At the elbow of a delta robot's arm, two parallel rods hang from two balls. This bar carries the balls and sits crosswise in the elbow.

- Ball centres are 100 apart, evenly about the arm's middle. Each ball comes on a stud with an M6 thread 10 long; from the stud's seat to the ball's centre is 16.
- The elbow has a reamed bore of 17, and on one side a flat spot face, 21 across, 9 from the middle.
- Cups 25 across hold the balls, and swing up to 45° past the ends of the bar.
- Load across each ball: up to 510 N, reversing 150 times a minute for years.
- It may neither slide nor turn in the elbow. Every gram counts, as it swings with the arm.
- Number: 450 a year.

The studs fix the length: 100 − 2 × 16 = 68 mm. Everything is round, so it is turned from 6061-T6 bar and anodised; steel would weigh almost three times as much.

The middle is 17.05 across, for a press fit in the 17 mm bore. A collar of 20 stops it against the spot face, so the balls end up centred without measuring. Outside the elbow the bar tapers to 14, which makes room for the swinging cups.

Fatigue is the check that matters. Where the taper ends, 24 mm from the ball, 510 N gives 12.2 N m. Round the M6 hole that is about 47 MPa, and at the collar, 41 mm out, about 43 MPa. Both are about half of the 95 MPa or so that the smooth alloy bears in fatigue, which leaves something for the thread and the press fit. They are also close to each other, so no section is much heavier than it need be. But a sharp inner corner between the collar and the 17.05 middle can double the 43 MPa there, which leaves next to nothing for the press fit. So this corner has a radius of 0.4, which keeps the stress to about 70 MPa and leaves about a quarter of the 95 for the press fit. The radius would ride on a sharp-edged bore, so the elbow's designer is asked for a chamfer of 0.5 at the bore's mouth in the spot face. The collar then seats on a ring about 0.5 wide. The ends are tapped 13 deep for the studs.

The model, in CadQuery:

```python
"""Elbow bar."""

import cadquery as cq

ROD_SPACING = 100
CROSS_BAR_D = 17
STUD_REACH = 16
BAR_HALF = ROD_SPACING / 2 - STUD_REACH
BAR_COLLAR, BAR_SEAT = 20, 9  # the bar is pressed home against a spot face
COLLAR_ROOT = 0.4  # the radius between collar and middle; it needs a chamfer of 0.5 at the mouth of the elbow's bore
BAR_END_D, BAR_TAPER = 14, (14, 26)  # from where to where it tapers to its ends, which the sockets swing past

EDGE = 0.5  # lead-in on every free edge
COLLAR_R = BAR_COLLAR / 2
MIDDLE_R = (CROSS_BAR_D + 0.05) / 2
END_R = BAR_END_D / 2

TAP, PITCH, TAP_DEPTH = 6, 1, 13
DRILL_R = (TAP - PITCH) / 2
DRILL_DEPTH = TAP_DEPTH + 2 * PITCH

# Half section (r, z) of the bar
CROSS_BAR = [
    (0, -BAR_HALF),
    (END_R - EDGE, -BAR_HALF),
    (END_R, -BAR_HALF + EDGE),
    (END_R, -BAR_TAPER[1]),
    (COLLAR_R, -BAR_SEAT - 3 + EDGE),
    (COLLAR_R, -BAR_SEAT - EDGE),
    (COLLAR_R - EDGE, -BAR_SEAT),
    (MIDDLE_R, -BAR_SEAT),
    (MIDDLE_R, BAR_TAPER[0] - EDGE),
    (MIDDLE_R - EDGE, BAR_TAPER[0]),
    (END_R, BAR_TAPER[1]),
    (END_R, BAR_HALF - EDGE),
    (END_R - EDGE, BAR_HALF),
    (0, BAR_HALF),
]

piece = (
    cq.Workplane("XZ")
    .polyline(CROSS_BAR)
    .close()
    .revolve(360, (0, 0), (0, 1))
    .edges("%CIRCLE")
    .filter(lambda e: abs(e.radius() - MIDDLE_R) < 1e-3 and abs(e.Center().z + BAR_SEAT) < 1e-3)
    .fillet(COLLAR_ROOT)
)

# Tapped hole in the lower end, with the drill's point at its bottom
hole = (
    cq.Workplane("XZ", origin=(0, 0, -BAR_HALF))
    .polyline([
        (0, 0),
        (TAP / 2, 0),
        (TAP / 2, TAP_DEPTH),
        (DRILL_R, TAP_DEPTH),
        (DRILL_R, DRILL_DEPTH),
        (0, DRILL_DEPTH + 0.3 * 2 * DRILL_R),
    ])
    .close()
    .revolve(360, (0, 0), (0, 1))
)

result = piece.cut(hole).cut(hole.mirror("XY"))
```
